The robot this tyre belongs to steers by scrubbing its wheels sideways on classroom floors. It needs grip near a friction of 0.8, and a soft ride on hard floors.

Datum is the wheel's centre. The axle runs 27.5 mm above the floor. The plastic hub has a drum 22 mm across between two flanges of 27 mm, whose inner faces are 21.5 mm apart, symmetrical about the centre. The gearbox's face stands 17.75 mm inboard, and a deck hangs 31.5 mm above the axle.

Each tyre carries 2.8 N, is pushed sideways with up to 2.3 N, and may have to pass 0.17 N m. Technicians change it by hand, without glue. 20,000 a year.

With only 2.8 N on it, a solid tyre would hardly give. This one is hollow, with walls of about 2 mm, in natural rubber for grip and stretch.

The outside is 55 mm, set by the axle's height, and 29.5 mm wide, which leaves 3 mm to the gearbox. Forty crosswise ribs, 1.8 mm wide and 1.3 mm high, form the tread.

Two beads hold it without glue, against the full torque too. Their free bore of 19 mm is stretched 16 % on the 22 mm drum, and they lie just inside the flanges, which take the side push. To go on, a bead must pass the 27 mm flange, a stretch of 42 %, which natural rubber takes easily by hand.

The 0.17 N m sets that bore. At its middle a bead is stretched 10.9 %, which on 12.6 mm² of rubber at 2 MPa is a pull of 2.7 N, and presses it on the drum with 2π times that, 17 N. At a friction of 0.8 and a radius of 11 mm the two pass 0.30 N m, even without the wheel's load, which leaves room for the rubber to slacken with age. With a free bore of 21 mm the same sum gives only 0.08 N m, or 0.10 N m with the wheel's load. That would be enough for driving, where the floor takes 0.06 N m, but a tyre that is caught would slip on its hub.

The hollow needs a core that can't be drawn. So the tyre is pressed round a loose mandrel and blown off it afterwards. The mould parts at the crown, where a low seam remains.

CAD program (CadQuery, mm):

```python
"""Tyre. A hollow tyre with two beads, crosswise ribs and a seam round its crown."""

import math
import cadquery as cq

TYRE_D = 55


def step(start, length, angle):
    return (start[0] + length * math.cos(math.radians(angle)), start[1] + length * math.sin(math.radians(angle)))


HUB_L = 28
DRUM_D = 22
FLANGE_D = 27
FLANGE_T = 1.5
HUB_INNER = 3.5
TYRE_Z = (HUB_INNER + HUB_L) / 2
TYRE_W, CROWN_R, SHOULDER_R, TYRE_WALL, BEAD_W, BEAD_GRIP, FLANGE_GAP = 29.5, 30, 7.5, 2, 2.8, 1.5, 0.5
BEAD_SEAT, BEAD_OUT = DRUM_D / 2 - BEAD_GRIP, HUB_L - FLANGE_T - 0.05 - TYRE_Z
TREADS, TREAD_W, TREAD_H, TREAD_START, TREAD_EDGE = 40, 1.8, 1.3, 20.5, 0.7
CROWN_SEAM_W, CROWN_SEAM_H = 0.5, 0.2


def carcass(grow=0, out=0):
    """Points of the tyre's skin in its section: crown, shoulder arc and sidewall, grown or moved outward."""
    crown_at = (TYRE_D / 2 - TREAD_H - CROWN_R + out, 0)
    lean = math.degrees(math.asin((TYRE_W / 2 - SHOULDER_R) / (CROWN_R - SHOULDER_R)))
    shoulder_at = step(crown_at, CROWN_R - SHOULDER_R, lean)
    return step(crown_at, CROWN_R + grow, 0), *[step(shoulder_at, SHOULDER_R + grow, a) for a in (lean, (lean + 90) / 2, 90)]


def flipped(point):
    return (point[0], -point[1])


def crown_lines(plane, grow=0, out=0):
    """The arcs from sidewall to sidewall."""
    top, shoulder, middle, side = carcass(grow, out)
    return (
        plane.moveTo(*flipped(side))
        .threePointArc(flipped(middle), flipped(shoulder))
        .threePointArc(top, shoulder)
        .threePointArc(middle, side)
    )


def revolved(grow, curl, bead):
    """The crown lines, curled in at both sidewalls and closed along the bead's points, turned round the axle"""
    side = carcass(grow)[-1]
    half = [(side[0] - curl, side[1] - curl), *bead]
    return (
        crown_lines(cq.Workplane("XZ"), grow)
        .radiusArc(half[0], -curl)
        .polyline(half + [flipped(p) for p in reversed(half)])
        .radiusArc(flipped(side), -curl)
        .close()
        .revolve(360, (0, 0, 0), (0, 1, 0))
    )


def tyre_hollow():
    """The room inside the tyre and between its beads"""
    side = carcass(-TYRE_WALL)[-1]
    inner = side[0] - FLANGE_D / 2 - FLANGE_GAP - TYRE_WALL
    return revolved(-TYRE_WALL, inner, [
        (side[0] - inner, BEAD_OUT - 1),
        (FLANGE_D / 2 + FLANGE_GAP, BEAD_OUT - BEAD_W),
        (0, BEAD_OUT - BEAD_W),
    ])


hollow = tyre_hollow()

rib = (
    crown_lines(cq.Workplane("XZ").workplane(offset=-TREAD_W / 2), out=TREAD_H)
    .close()
    .extrude(TREAD_W)
    .edges("%CIRCLE")
    .fillet(TREAD_EDGE)
    .intersect(
        cq.Workplane("XY")
        .box(TYRE_D, TYRE_D, TYRE_D, centered=(False, True, True))
        .translate((TREAD_START, 0, 0))
    )
)
ribs = cq.Workplane("XY").polarArray(0, 0, 360, TREADS).eachpoint(lambda loc: rib.val().moved(loc))

seam = (
    cq.Workplane("XZ")
    .moveTo(TYRE_D / 2 - TREAD_H, 0)
    .rect(2 * CROWN_SEAM_H, CROWN_SEAM_W)
    .revolve(360, (0, 0, 0), (0, 1, 0))
)

side = carcass()[-1]
curl = side[0] - FLANGE_D / 2 - FLANGE_GAP
tyre = (
    revolved(0, curl, [(side[0] - curl, BEAD_OUT), (BEAD_SEAT, BEAD_OUT)])
    .union(seam)
    .union(ribs)
    .cut(hollow)
)

result = tyre
```
